We need the long side covers of a palletizing station's base: 300 a year, two to a station, left and right. Measure x from the station's centre plane, z from the floor and y rearward from mid-length.

- The cover lies on a frame rail whose top is at z = 158, from x = 155 to 205.
- Front sheet and tail plate close the ends, 1,375 mm apart.
- Foot bars pass below, top at z = 8. Ribs on them slope from x = 215, z = 150 to x = 289, z = 30.
- A pallet guide stands outside, its inner face at x = 296.
- Cabinet and deck sheets stand above, inner faces at x = 150, lower edges at z = 164. M5 screws come through them at z = 178, y = −610, −405, −200, 200 and 610, and need threads here.

It hides the frame and gives those sheets their footing. Indoor use, with cardboard dust.

One sheet can do both jobs: cover the rail and stand up behind the cabinet's sheets. I fold it from 3 mm S235, laser-cut, with three bends.

The flat part rests on the rail at z = 158, where it is welded. Outward it slopes down over the ribs to a skirt at x = 293, 3 mm clear of the guide. The skirt ends at z = 9, 1 mm above the foot bars. Inward it turns up to z = 192, with its outer face at x = 149.8, just behind the sheets.

The 6.4 mm holes take pressed-in M5 nuts, as the back is out of reach once the cabinet is on. Five are needed; a sixth at y = 405 makes the row even about mid-length, so the same piece turned end for end fits the other side. At 1,374 mm it leaves 1 mm between the end sheets.

The part in build123d (millimetres):

```python
"""Shoulder cover."""

from build123d import *

CLINCH = {5: (6.4, 8.7, 2), 6: (8.7, 11, 4)}  # self-clinching nuts: hole, body, height
PLATE = 3
BASE_L, BASE_HALF, BASE_TOP, SHOULDER_X, SHOULDER_Z, SKIRT_Z = 1380, 293, 161, 212, 115, 9
UPSTAND_X, UPSTAND_Z, UPSTAND_SCREW_Z, UPSTAND_SCREWS = 149.8, 192, 178, (80, 285, 490, 890, 1095, 1300)
X = Vector(1, 0, 0)
Y = Vector(0, 1, 0)


def frame(origin, z_dir, x_dir=None):
    return Plane(origin=origin, z_dir=z_dir, x_dir=x_dir).location


def lathe_section(*corners):
    """Half section about Z through (diameter, z) corners. A third number chamfers that corner."""
    spots = [Vector(c[0] / 2, c[1]) for c in corners]
    points = []
    for k, (c, p) in enumerate(zip(corners, spots)):
        points += [p + (q - p).normalized() * c[2] for q in (spots[k - 1], spots[(k + 1) % len(spots)])] if len(c) > 2 else [p]
    return Face(Wire.make_polygon([(p.X, 0, p.Y) for p in points]))


def round_solid(*corners):
    return Solid.revolve(lathe_section(*corners), 360, Axis.Z)


def plain(d, depth, above=0.0):
    """A drilled hole, down from the origin."""
    return round_solid((0, above), (d, above), (d, -depth), (0, -depth))


def cut(tool, *places):
    with Locations(*places):
        add(tool, mode=Mode.SUBTRACT)


def folded(t, *points, plane=Plane.XY):
    """Section of a bent sheet along the corners of its middle line; the inside radius is one thickness."""
    with BuildSketch(plane, mode=Mode.PRIVATE) as sketch:
        with BuildLine():
            FilletPolyline(*points, radius=1.5 * t)
        trace(line_width=t)
    return sketch.sketch


ACROSS = Plane(origin=(0, 0, 0), x_dir=X, z_dir=-Y)  # sketches in x and z


def upstand_seats():
    return [frame((UPSTAND_X, y - BASE_L / 2, UPSTAND_SCREW_Z), X) for y in UPSTAND_SCREWS]


t = PLATE
line = ((UPSTAND_X - t / 2, UPSTAND_Z), (UPSTAND_X - t / 2, BASE_TOP - t / 2), (SHOULDER_X - 0.4, BASE_TOP - t / 2), (BASE_HALF - t / 2, SHOULDER_Z - 0.9), (BASE_HALF - t / 2, SKIRT_Z))
with BuildPart() as cover:
    extrude(folded(t, *line, plane=ACROSS), BASE_L / 2 - t, both=True)
    cut(plain(CLINCH[5][0], t), *upstand_seats())

result = cover.part
```
